Four uprights carry the top of a wheeled cabinet on which a robot arm works. Datum for each: the floor plate's top, and the upright's own middle line.

It is welded to the floor plate and ends under the deck, 720 mm up. Rails join it on two inner sides at the top, and a shelf at 380 mm. Two skin panels meet over its middle line on the outer side. Each is held there by M5 screws, 8.5 mm to either side of the line, at heights of 40, 355 and 670 mm. Toward the cabinet's end the skin starts to curve away 20 mm from the line. Inward there is 90 mm of room.

When the arm swings, each upright takes up to 400 N sideways at its top. When the arm tilts, it takes up to 850 N along its length. Indoors, painted with the frame. 1600 a year.

A square tube gives flat faces for rails and panels, and needs only a saw cut and six holes. I take 40 x 40 mm in S235, which welds easily; its edge just reaches the point where the skin curves away.

The 5 mm wall is there for the screws. It gives M5 six full turns, so the panels need no nuts or inserts behind them. The holes are tapped after welding. At 8.5 mm from the middle they still lie on the flat, clear of the 7.5 mm corner radius.

Strength is ample. Even as a free cantilever the post sees 400 x 0.68 = 272 N m at its lowest screw holes, which leave a section modulus of about 5.3 cm³: 51 MPa, about a fifth of yield.

Sway matters more. The rails hold the top nearly upright, so it moves between 0.5 mm, if they were rigid, and 1.8 mm with no help from them.

The model, in build123d:

```python
"""Post."""

from build123d import *

class Sizes:
    """A set of named sizes."""

    def __init__(self, **sizes):
        self.__dict__.update(sizes)


CASTOR = Sizes(high=102, plate=90, plate_t=4, pitch=70, race=(66, 9), king_pin=12, fork=(42, 82), wheel=(63, 28), trail=40, axle=8,
               pad=(52, 14), pad_at=20, spindle=(12, 68), lead=1.75, thumbwheel=(50, 12), thumbwheel_z=-56, lift=6, stroke=10)
DECK_Z = 850
DECK_T = 10
FLOOR_Z, FLOOR_T = CASTOR.high + CASTOR.lift, 12
TUBE, TUBE_WALL, TUBE_R = 40, 5, 7.5
FRAME_LOW, FRAME_TOP = FLOOR_Z + FLOOR_T, DECK_Z - DECK_T
PANEL_SCREW_ZS, PANEL_SCREW_OFF = (160, 475, 790), 8.5  # heights above the ground, and distance from the post's middle
UP = (Align.CENTER, Align.CENTER, Align.MIN)


def tube_section():
    with BuildSketch() as tube:
        RectangleRounded(TUBE, TUBE, TUBE_R)
        RectangleRounded(TUBE - 2 * TUBE_WALL, TUBE - 2 * TUBE_WALL, TUBE_R - TUBE_WALL, mode=Mode.SUBTRACT)
    return tube.sketch


POST_LENGTH = FRAME_TOP - FRAME_LOW


def post_holes():
    """Tapped M5: (point, inward direction); the outer face looks toward +x."""
    return [((TUBE / 2, side * PANEL_SCREW_OFF, z - FRAME_LOW), (-1, 0, 0)) for z in PANEL_SCREW_ZS for side in (-1, 1)]


length = POST_LENGTH
holes = post_holes()
m = 5

with BuildPart() as tube:
    extrude(tube_section(), length)
    for at, along in holes:
        with Locations(Plane(at, z_dir=along).location):
            Cylinder(m / 2, TUBE_WALL, align=UP, mode=Mode.SUBTRACT)

result = tube.part
```
